Four corner posts carry a free-standing frame with a pick robot hung in it; each takes its quarter of 138 kg, about 340 N, plus the shaking of the robot at its top. Measured from the floor, the post starts at 80 mm on a foot plate held by four M8 screws on a 40 mm square, takes 40 mm high rails with their top at 230 mm, and ends flush with 80 mm high beams at 1,332 mm, under a cap with four pegs on the same 40 mm square. Rails and beams meet two neighbouring faces and are held by gussets with M8 screws on a 40 mm grid, and users clamp cameras and guards at any height without drilling, indoors, on 120 posts a year.

Anything must clamp on at any height, so I want a continuous slot, not a row of holes. Extruded 6063-T6 profile, 80 mm square, has two slots on every face at 40 mm spacing, which matches the gussets. Each slot is 8.2 mm wide at the mouth and 20 mm inside, behind 4.3 mm lips, so an M8 nut slides along and can't pull out.

The post is sawn to 1,252 mm, from the foot plate at 80 mm to the beams' top at 1,332 mm. A welded steel post would need brackets and a fixture; here the saw does nearly all the work.

Four 6.8 mm core holes run the whole length on the 40 mm square. That is the tapping size for M8, so at the foot they are simply tapped 24 mm deep. At the top they stay plain and grip the cap's pegs. Anodising keeps the surface clean to handle.

CAD program (build123d, mm):

```python
"""Post. z runs up from its foot end, which stands POST_Z above the floor; BEAM_Z is measured from the floor too."""

from build123d import *

PROFILE = 80
GRID = 40
BEAM_Z = 1252
POST_Z = 80
POST_L = BEAM_Z + PROFILE - POST_Z
SLOT_W, SLOT_LIP, SLOT_ROOM, SLOT_SHOULDER, SLOT_FLOOR, SLOT_DEPTH = 8.2, 4.3, 20, 7, 9, 12.2
PROFILE_R, PROFILE_WALL, CORE_HOLE = 3, 2.8, 6.8
POST_SCREW, POST_THREAD = 8, 24
LOW = (Align.CENTER, Align.CENTER, Align.MIN)


def slot_faces(height):
    """Where the slots open on a section PROFILE wide: y points out of each face."""
    across = [(k + 0.5) * GRID - height / 2 for k in range(height // GRID)]
    return [Rot(0, 0, a) * Pos(u, height / 2) for a in (0, 180) for u in (-GRID / 2, GRID / 2)] + [Rot(0, 0, a) * Pos(u, PROFILE / 2) for a in (90, 270) for u in across]


def profile_section(height):
    slot = [(SLOT_W / 2 + 0.6, 0), (SLOT_W / 2, -0.6), (SLOT_W / 2, -SLOT_LIP), (SLOT_ROOM / 2, -SLOT_LIP), (SLOT_ROOM / 2, -SLOT_SHOULDER), (SLOT_FLOOR / 2, -SLOT_DEPTH)]
    top, throat, core = height / 2, GRID / 2 - SLOT_ROOM / 2 - PROFILE_WALL, GRID / 2 - 7.2
    arm = [(throat, top - PROFILE_WALL), (throat, top - 8.2), (core, top - 13.8)]  # hollow between two slots
    quarter = arm + ([(core, 17), (17, core)] + [(y, x) for x, y in reversed(arm)] if height > GRID else [])
    half = quarter + [(x, -y) for x, y in reversed(quarter)]
    with BuildSketch() as section:
        RectangleRounded(PROFILE, height, PROFILE_R)
        with Locations(*slot_faces(height)):
            Polygon(*[(-x, y) for x, y in slot], *reversed(slot), align=None, mode=Mode.SUBTRACT)
        Polygon(*[(-x, y) for x, y in half], *reversed(half), align=None, mode=Mode.SUBTRACT)
        with GridLocations(GRID, GRID, 2, height // GRID):
            Circle(CORE_HOLE / 2, mode=Mode.SUBTRACT)
        with GridLocations(PROFILE - 10, height - 10, 2, 2):
            Rectangle(4.4, 4.4, mode=Mode.SUBTRACT)
    return section.sketch


with BuildPart() as post:
    extrude(profile_section(PROFILE), POST_L)
    with GridLocations(GRID, GRID, 2, 2):
        Cylinder(POST_SCREW / 2, POST_THREAD, align=LOW, mode=Mode.SUBTRACT)

result = post.part
```
